Two of these, one per leg pair, carry a 2.6 m sheet brake on its stand. Datum: the brake's bending edge, x forward, mm.

- The brake rests on top: its rear rail from x −550 to −510, its jaw from −52 to −30.
- Steel plates are bolted to both sides with M8 through-bolts, 12.5 below the top: hook plates at x −533 and −512, leg plates at −291 and −251.
- The leg plates must stand 32 apart, for 31 mm legs to swing between them.
- An M8 × 12 socket screw with a 13 mm head holds the jaw's clip. It goes up through the top at x −66, from underneath.
- Locking the brake presses the jaw down with up to 250 N per beam.
- The stand is carried by hand and left in the rain.
- 3,000 a year.

The leg plates fix the width at 32 mm. A rectangular tube of 6063-T6, 32 × 25 mm with 2.5 mm walls, gives that width, a flat top and low weight. It is sawn to 516 mm, drilled and anodised.

The jaw's 250 N acts about 210 mm in front of the nearest leg bolt, which makes 53 Nm. With the rounded corners the section modulus is about 1,770 mm³, so the stress is 30 MPa. The brake's own weight adds to that, but 6063-T6 yields at about 170 MPa, which leaves room for over 1,100 N more at the jaw on each beam. The cross holes lie at mid-height, where bending hardly loads the walls.

Four 9 mm cross holes take the M8 bolts. For the clip's screw there is a 9 mm hole in the top wall and a 14 mm hole below it. The head passes through the lower hole and clamps on the inside of the top wall, so the short screw is enough and nothing hangs below the beam.

The part in CadQuery (millimetres):

```python
"""Beam. x is measured from the bending edge; z = 0 is the beam's top, 72 mm below that edge."""

import cadquery as cq

CLEAR = {5: 5.5, 6: 6.6, 8: 9}
STAND_X = -271
BEAM_X, BEAM_W, BEAM_H, BEAM_WALL = (-546, -30), 32, 25, 2.5
HOOK_BOLTS = (-533, -512)
CLIP_BOLT = -66
HEAD_BOLTS = (-20, 20)

start = BEAM_X[0]
length = BEAM_X[1] - BEAM_X[0]


def pad(w, h, radius):
    return (
        cq.Workplane("YZ", origin=(start, 0, -BEAM_H / 2))
        .rect(w, h)
        .extrude(length)
        .edges("|X")
        .fillet(radius)
    )


def box_section(w, h, wall):
    return pad(w, h, 1.5 * wall).cut(pad(w - 2 * wall, h - 2 * wall, 0.5 * wall))


clip_hole = (
    cq.Workplane("XY", origin=(CLIP_BOLT, 0, 0))
    .circle(CLEAR[8] / 2)
    .extrude(-(BEAM_WALL + 4))
)
clip_access = (
    cq.Workplane("XY", origin=(CLIP_BOLT, 0, -BEAM_H))
    .circle(14 / 2)
    .extrude(BEAM_WALL + 5)
)
side_holes = (
    cq.Workplane("XZ", origin=(0, 0, -BEAM_H / 2))
    .pushPoints([(x, 0) for x in (*HOOK_BOLTS, *[STAND_X + x for x in HEAD_BOLTS])])
    .circle(CLEAR[8] / 2)
    .extrude(BEAM_W, both=True)
)

result = (
    box_section(BEAM_W, BEAM_H, BEAM_WALL)
    .cut(clip_hole)
    .cut(clip_access)
    .cut(side_holes)
)
```
